Design the tension member that joins an upper to a lower yoke clamp on the outer limb of a transformer core, 2,000 a year; pressing the coils and a 2 g lift together pull it with 12.5 kN. Heights are from the centre of the lower of two 35.6 mm steel pins: the upper pin is at 970 mm, the upper clamp's seat ends at 1,037.5 mm, the lower clamp's underside is at −60 mm, an earthing cleat with an 8 mm hole for an M6 bolt is centred at −72 mm, and a steel foot lies at −95 mm. The clamp and an insulating strip on the core leave 9 mm of depth, of which a wrap takes 0.5 mm on each side, the coil's bore leaves 84 mm across, and nobody can reach behind the part once it is fitted in its dry indoor frame.

The load is plain tension between two pins, so a flat bar does the job: S235, 70 × 8 mm, sawn, then drilled and tapped in one jig. The weakest section is beside a pin hole, where 12,500 / ((70 − 37) × 8) = 47 MPa.

The holes are 37 mm, which gives 1.4 mm of play for fitting over the pins. That play must not become slack under load. I therefore set the holes 968.6 mm apart, 1.4 mm less than the pins, so that each pin already bears on the outer side of its hole when the clamps are at their proper height.

The bar is 1,117.5 mm long. Its top ends level with the clamp's seat, and its foot reaches 20 mm below the lower clamp to meet the cleat. The M6 thread is cut in the plate itself, because no nut could be held behind it. Zinc plating protects the steel and still lets the bare foot make an earth contact.

CAD program (build123d, mm):

```python
"""Tie plate. On the outer limbs, where the studs pinch it between clamp and core. Its bare foot is bolted to the lower clamp, which earths it.

y runs up the bar from midway between the pins, 485 mm above the lower pin's centre; z = 0 is the face toward the core.
"""

from build123d import *

FOOT_H = 50
DAMPER_T = 5
BRACKET_H = 30
PACKETS = ((180, 50), (170, 64), (155, 77), (135, 89), (115, 98), (95, 106))  # sheet width and half stack, 323 cm2 net
CORE_W = PACKETS[0][0]
WINDOW_H = 790
YOKE_PITCH = WINDOW_H + CORE_W
LOWER_YOKE_Z = FOOT_H + DAMPER_T + CORE_W / 2
CORE_Z = LOWER_YOKE_Z + YOKE_PITCH / 2
TIE_W = 70
TIE_T = 8
SEAT_PACKETS = PACKETS[:-4:-1]  # the upper clamps bear on these three, from the outermost inward
SEAT_TOP = SEAT_PACKETS[-1][0] / 2  # above the yoke's middle
TIE_TOP = YOKE_PITCH / 2 + SEAT_TOP
PIN_D = 35.6
PIN_HOLE = 37
TIE_HOLE_PITCH = YOKE_PITCH - (PIN_HOLE - PIN_D)
CLAMP_H = 120
LOWER_CLAMP_Z = FOOT_H + DAMPER_T + BRACKET_H + CLAMP_H / 2
BED_Z = LOWER_CLAMP_Z + CLAMP_H / 2
TIE_CLEAT_LEG = 20
TIE_CLEAT_BOLT_Z = 12
TIE_PLATE_BOTTOM, TIE_BOLT_Y = (BED_Z - CLAMP_H - drop - CORE_Z for drop in (TIE_CLEAT_LEG, TIE_CLEAT_BOLT_Z))
ON_BASE = (Align.CENTER, Align.CENTER, Align.MIN)


def tie_plate(bottom, top):
    """Held taut by the two pressure screws beside it, each set to 3 kN (7 N m): the pins bear on the outer side of each hole."""
    with BuildPart() as plate:
        with Locations((0, (bottom + top) / 2)):
            Box(TIE_W, top - bottom, TIE_T, align=ON_BASE)
        with GridLocations(0, TIE_HOLE_PITCH, 1, 2):
            Hole(PIN_HOLE / 2)
    return plate.part


with BuildPart() as plate:
    add(tie_plate(TIE_PLATE_BOTTOM, TIE_TOP))
    with Locations((0, TIE_BOLT_Y)):
        Hole(6 / 2)  # M6

result = plate.part
```
